Small rollers run in grooves along a gripper's jaw slide, and something must stop them from leaving at the slide's ends. Design that end stop; 12,000 are needed a year. Datum: the screw axis on the slide's end face, Y across the slide, Z up it.
- Roller rows are centred at y ±3.2, z ±2.6; rollers are 1.5 mm in diameter.
- A channel wall stands at y 3.3 on one side and the neighbouring slide at y 3.3 on the other. The stop moves past both and may touch neither.
- Fixing: one M2.5 cap screw, head 4.5 mm, tightened to 0.4 Nm (about 800 N). On one piece in four a 3.6 mm sleeve stands under the head.
- The slide's end has a keyway along Y, 2.15 mm wide and 0.65 mm deep.
- It must not turn when the screw is tightened.
- Greased, indoors, dry.

A plate 6 × 5 mm and 1 mm thick does the job: each corner reaches in front of one roller row, while the sides stay 0.3 mm clear of wall and neighbour.

Two lugs, 2 mm wide and 0.5 mm high, sit in the keyway. Their 0.15 mm of play over a 5.6 mm span lets a corner swing less than 0.1 mm, and the 2.7 mm hole adds 0.1 mm of shift, so the plate still clears.

Lugs on so small a plate would mean milling every piece. At 12,000 a year a mould is worth its price, so I choose metal injection moulding in 42CrMo4, sintered on the flat outer face and hardened. Under the sleeve 800 N on 4.5 mm² is about 180 MPa, which this steel bears easily.

CAD program (FreeCAD, mm):

```python
"""Roller holder. Its four corners cover the ends of the slide's four raceways.

Here X runs up the slide, Y across it, and Z out from its end face, which is at zero.
"""

import FreeCAD as App
import Part
from FreeCAD import Vector

HOLDER_W, HOLDER_H, HOLDER_T, HOLDER_R, HOLDER_HOLE = 6, 5, 1, 0.3, 2.7
LUG_W, LUG_L, LUG_H, LUG_SPAN = 2, 1, 0.5, 4.6


def rounded_box(length, width, height, radius, y, z):
    """A box centred on X = 0 and the given y, rising from z, with its upright edges rounded."""
    box = Part.makeBox(length, width, height, Vector(-length / 2, y - width / 2, z))
    upright = [e for e in box.Edges if abs(e.Vertexes[0].Z - e.Vertexes[1].Z) > height / 2]
    return box.makeFillet(radius, upright)


holder = rounded_box(HOLDER_H, HOLDER_W, HOLDER_T, HOLDER_R, 0, 0)
holder = holder.cut(Part.makeCylinder(HOLDER_HOLE / 2, HOLDER_T + 2, Vector(0, 0, -1)))
# Two lugs in the slide's keyway keep it square, and clear of the channel's wall
lugs = [rounded_box(LUG_W, LUG_L, LUG_H, HOLDER_R, y, -LUG_H) for y in (-LUG_SPAN / 2, LUG_SPAN / 2)]
holder = holder.multiFuse(lugs).removeSplitter()

result = holder
Part.show(result)
```
